A wind sensor's mast stands on a buoy's deck with an acetal collar under its flange. Four M8 stainless bolts on a 50 mm radius run down through flange and collar into the deck plate. Acetal creeps under a tight bolt, so each bolt needs a spacer inside the collar that keeps the joint tight.

From the deck plate's top face, the flange's underside is at 40 mm. Both are anodised aluminium, and the flange has 9 mm holes. The collar is drawn 40 mm high too, and will be bored to suit your part, up to 16 mm.

A breaking wave pulls the worst bolt with about 1 kN. The bolts are tightened to 5 kN, so that the joint never opens. Salt water can reach the spacer. We use 12 a year.

The spacer must be as stiff as the joint it holds, and shouldn't add another metal between two aluminium faces in salt water. It is therefore 6061 aluminium, turned from bar, drilled, parted off and anodised all over.

It is 40 mm long, the full gap, so that plate, sleeve and flange clamp metal to metal and the collar only fills the space round them. A collar of 40 mm too would spoil that: one that comes out 0.1 mm higher holds the flange off the sleeves, then creeps and lets the bolts go slack. Soaked and 20 °C warmer, acetal also grows about 0.2 mm more than the sleeve over this height. The collar's designer is therefore asked to face it to 39.5 mm, which leaves 0.3 mm for tolerances, and the sleeve stays at 40 mm. The 9 mm bore clears the M8 bolt. The outside is 13.8 mm, for a 14 mm hole in the collar.

All edges have a 0.5 mm chamfer, which helps the sleeve into the collar and the bolt into the sleeve. That leaves end faces of 50 mm², so 5 kN presses them with 100 MPa, well under the alloy's yield of about 240 MPa.

CAD program (FreeCAD, mm):

```python
"""Bolt sleeve."""

import FreeCAD as App
import Part
from FreeCAD import Vector

LEAD = 0.5  # lead-in chamfer of the sleeve's edges
SLIP = 0.2
CLEAR = {3: 3.4, 4: 4.5, 5: 5.5, 6: 6.6, 8: 9, 10: 11, 16: 17.5}
GAP_H = 40  # from plate to flange; the collar is to be 0.5 lower, so that it never carries the bolts' force
LIMITER_HOLE = 14  # metal sleeves take the mast bolts' force, which would make the acetal creep
d = LIMITER_HOLE - SLIP
bore = CLEAR[8]
length = GAP_H
edge = LEAD

piece = Part.makeCylinder(d / 2, length).cut(Part.makeCylinder(bore / 2, length))
if edge:
    rims = [e for e in piece.Edges if isinstance(e.Curve, Part.Circle)]
    piece = piece.makeChamfer(edge, rims)

result = piece
Part.show(result)
```
